When a spray tank is lowered onto its drone, a 15.7 mm spigot plugs into a shallow T-shaped PP tub that feeds four pumps, and this part closes the tub and receives the spigot. From the spigot's axis at the tub's rim, the stem is 26 mm wide and the crossbar 18 mm wide, centred 65 mm ahead and reaching 79 mm to each side, with 2 mm walls. The stem ends 13 mm behind the axis; its end corners are rounded to 10 mm, the crossbar's end corners to 6 mm and the two inner corners to 4 mm. Four hoses of 6 x 4 mm rise from the crossbar at 11.8 and 69.8 mm either side, each drawing 1.4 L/min; an O-ring 15 x 2 seals the spigot at 16.5 mm up, and a separate ring welded on top closes its seat. Crop chemicals run through it, the joint must be tight for good, and we need 4,000 a year.

PP resists the chemicals and welds to itself, so I mould the lid in PP and join it to the tub ultrasonically. That does away with a gasket and screws.

The lid is a 2 mm plate with the tub's outline. A lip 1.2 mm deep and 1.6 mm wide runs round under it and melts as the weld's shear joint. A lip flush with the tub's wall would have no overlap to melt, and the joint would leak, so this one is moulded 0.4 mm larger than the tub's inside all round, and drawn so. Below it a lead-in 0.6 mm deep clears the wall by 0.1 mm and locates the lid. The welding nest must hold the tub's wall from outside, or the lip would spread it instead of melting.

The socket is a 23 mm post with a bore of about 16 mm, its top 17.8 mm above the tub's rim. The O-ring's seat, 18.9 mm across and 2.6 mm deep, is open at the top. Cut as a closed groove it couldn't be drawn from a plain core, and the welded ring shuts it anyway.

The four nipples are 10 mm long and at least 5.2 mm across below their tapered tips, so the 4 mm hoses grip once they are stretched on. A square tip of that size would be 1.2 mm wider than the hoses' bore, and a hose wouldn't start on it, so the top 3 mm of each nipple tapers to 4 mm, which leaves a 0.4 mm wall at the tip. Their bores are 3.2 mm at the narrowest, where 1.4 L/min runs at 2.9 m/s, a loss the pumps can stand. Everything stands upright and draws in one direction.

The part in FreeCAD (millimetres):

```python
"""Manifold lid. z = 0 is the tub's rim; the spigot's axis stands at x = 0, y = 40, and ahead is -y.

O_RING_Z and BATTERY_Z (the tub's underside) are heights on the drone.
"""

import math
import FreeCAD as App
import Part
from FreeCAD import Vector

SHELL = 2
DRAFT = 1
HOSE_Y = -25
OUTLET_Y = 40
RING_GROOVE = (18.9, 2.6)
O_RING_Z = 71
BATTERY_Z = 47.5
MANIFOLD_H = 7
GALLERY_W = 18
WELD_LIP = 1.2
WELD_OVERLAP = 0.4  # a side, with the tub's wall
WELD_LEAD = 0.6
WELD_PLAY = 0.1
SOCKET_BORE = 16
SOCKET_D = 23
HOSE_BORE = 4
BARB_L = 10
BARB_LEAD = 3
PUMPS_X = (29, -29, 87, -87)
TRACK_D = 44
PUMP_TUBE_D = 9.6
PUMP_PORT_X = (TRACK_D - PUMP_TUBE_D) / 2


def tan(degrees):
    return math.tan(math.radians(degrees))


def closed(half):
    """A symmetric outline from its right half."""
    return [*half, *((-x, *rest) for x, *rest in reversed(half))]


def outline(points, z=0):
    """A closed wire at height z through square corners (x, y, corner radius)."""
    corners = []
    for i, (x, y, radius) in enumerate(points):
        corner = Vector(x, y, z)
        before = (Vector(*points[i - 1][:2], z) - corner).normalize()
        after = (Vector(*points[(i + 1) % len(points)][:2], z) - corner).normalize()
        middle = corner + (before + after) * (radius * (1 - math.sqrt(0.5)))
        corners.append((corner + before * radius, middle, corner + after * radius))
    edges = []
    for i, (start, middle, end) in enumerate(corners):
        edges.append(Part.Arc(start, middle, end).toShape())
        edges.append(Part.LineSegment(end, corners[(i + 1) % len(corners)][0]).toShape())
    return Part.Wire(edges)


def post(d, root, tip, angle=DRAFT):
    """A round post up along z, d across at its tip and growing toward its root."""
    return Part.makeCone(d / 2 + (tip - root) * tan(angle), d / 2, tip - root, Vector(0, 0, root))


INLETS_X = [x - math.copysign(PUMP_PORT_X, x) for x in PUMPS_X]


def manifold_plan(inset=0, z=0):
    gallery, stem, reach = GALLERY_W / 2 - inset, 13 - inset, max(INLETS_X) + GALLERY_W / 2 - inset
    return outline(closed([(reach, HOSE_Y - gallery, 6 - inset), (reach, HOSE_Y + gallery, 6 - inset), (stem, HOSE_Y + gallery, 4 + inset), (stem, OUTLET_Y + stem, 10 - inset)]), z)


def drafted(inset, root, tip, angle=DRAFT):
    """The inset plan raised along z from root to tip, narrowing by the draft angle."""
    narrowed = inset + abs(tip - root) * tan(angle)
    return Part.makeLoft([manifold_plan(inset, root), manifold_plan(narrowed, tip)], True, True)


MANIFOLD_TOP, SOCKET_TOP = BATTERY_Z + MANIFOLD_H, O_RING_Z + RING_GROOVE[1] / 2

top, (gland, deep) = SOCKET_TOP - MANIFOLD_TOP, RING_GROOVE
lid = Part.Face(manifold_plan()).extrude(Vector(0, 0, SHELL))
lid = lid.fuse(drafted(SHELL - WELD_OVERLAP, 0, -WELD_LIP))  # the weld's shear joint; drawn as moulded, before its overlap melts
lid = lid.fuse(drafted(SHELL + WELD_PLAY, 0, -WELD_LIP - WELD_LEAD))  # the lead-in, which locates the lid
lid = lid.cut(drafted(SHELL + WELD_LIP, -WELD_LIP - WELD_LEAD, 0))

grip, tip = SHELL + BARB_L - BARB_LEAD, SHELL + BARB_L  # above the grip it tapers to the hose's bore, so that the hose starts
barb = post(HOSE_BORE + 1.2, SHELL, grip).fuse(Part.makeCone(HOSE_BORE / 2 + 0.6, HOSE_BORE / 2, tip - grip, Vector(0, 0, grip)))
barb_bore = post(HOSE_BORE - 0.8, 0, tip)
for x in INLETS_X:
    place = Vector(x, HOSE_Y, 0)
    lid = lid.fuse(barb.translated(place)).cut(barb_bore.translated(place))

outlet = Vector(0, OUTLET_Y, 0)
socket_bore = Part.makeCone(SOCKET_BORE / 2 - 0.1, SOCKET_BORE / 2 + 0.05, top - deep)
ring_groove = Part.makeCylinder(gland / 2, deep, Vector(0, 0, top - deep))
lid = lid.fuse(post(SOCKET_D, SHELL, top).translated(outlet))
lid = lid.cut(socket_bore.fuse(ring_groove).translated(outlet))

result = lid.removeSplitter()
Part.show(result)
```
